This is the last and slowest wheel of a stirrer's gearbox, the one that turns the paddle's shaft at 18 rpm. It meshes with a bronze pinion of 15 teeth, module 1, 20° pressure angle and profile shift +0.3, at 34.5 mm between centres, for a ratio of 3.6. Counted from the gearbox's underside, the pinion's teeth run from 8 to 17 mm, a flanged bronze bush 16 mm across ends at 8.6 on the wheel's own axis, and another wheel passes overhead from 17 mm up. The shaft offers a knurled seat of 10.04 mm, up to a 12 mm collar at 15.6. A jammed paddle puts 2.1 N m through it. It runs greased at about 80 °C, and 3,000 are needed each year.

In a jam the teeth carry 2.1 N m / 27 mm = 78 N. Over a 7 mm face that is roughly 30 MPa at the tooth root. Hot nylon would have little in hand at that stress, so the wheel is C45 steel, which also pairs well with the bronze pinion.

The ratio gives 54 teeth, shifted in by 0.3 to keep the centre distance. The tip diameter is 55.4 mm.

The wheel is a plain disc from 8.6 to 15.6 mm. Its lower face runs on the bush's flange and so stops the shaft from dropping. Its upper face meets the collar and stays 1.4 mm below the wheel overhead. The pinion is wider on both sides, so the full face always meshes.

The bore is reamed to 10 mm and pressed over the knurl, which carries the torque without a key. Turning and hobbing suit a disc without a hub, and blackening protects it until it is greased.

CAD program (FreeCAD, mm):

```python
"""Output wheel."""

import FreeCAD as App
import Part
from FreeCAD import Vector
from math import acos, cos, degrees, radians, sin, tan

WHEEL_TEETH, SHIFT, MODULE, BACKLASH = 54, 0.3, 1, 0.12
WHEEL_Z = (8.6, 15.6)
SHAFT_SEAT = 10


def toothed(module, teeth, shift, low, high):
    """A spur wheel with 20 degree involute teeth, the first on +x."""
    pitch = module * teeth / 2
    base, middle = pitch * cos(radians(20)), pitch + shift * module
    root, tip = middle - 1.25 * module, middle + module

    def involute(r):
        return degrees(tan(acos(base / r)) - acos(base / r))

    def flank(r, side, turn):
        half = 90 / teeth + degrees((shift * tan(radians(20)) - BACKLASH / 4) * module / pitch) + involute(pitch) - involute(r)
        angle = radians(turn + side * half)
        return Vector(r * cos(angle), r * sin(angle), low)

    outline = []
    for turn in (k * 360 / teeth for k in range(teeth)):
        outline += [
            Part.Arc(flank(root, -1, turn), flank(middle, -1, turn), flank(tip, -1, turn)).toShape(),
            Part.makeLine(flank(tip, -1, turn), flank(tip, 1, turn)),
            Part.Arc(flank(tip, 1, turn), flank(middle, 1, turn), flank(root, 1, turn)).toShape(),
            Part.makeLine(flank(root, 1, turn), flank(root, -1, turn + 360 / teeth)),
        ]
    return Part.Face(Part.Wire(outline)).extrude(Vector(0, 0, high - low))


bore = SHAFT_SEAT
low, high = WHEEL_Z

result = toothed(MODULE, WHEEL_TEETH, -SHIFT, low, high).cut(
    Part.makeCylinder(bore / 2, high - low + 2, Vector(0, 0, low - 1))
)
Part.show(result)
```
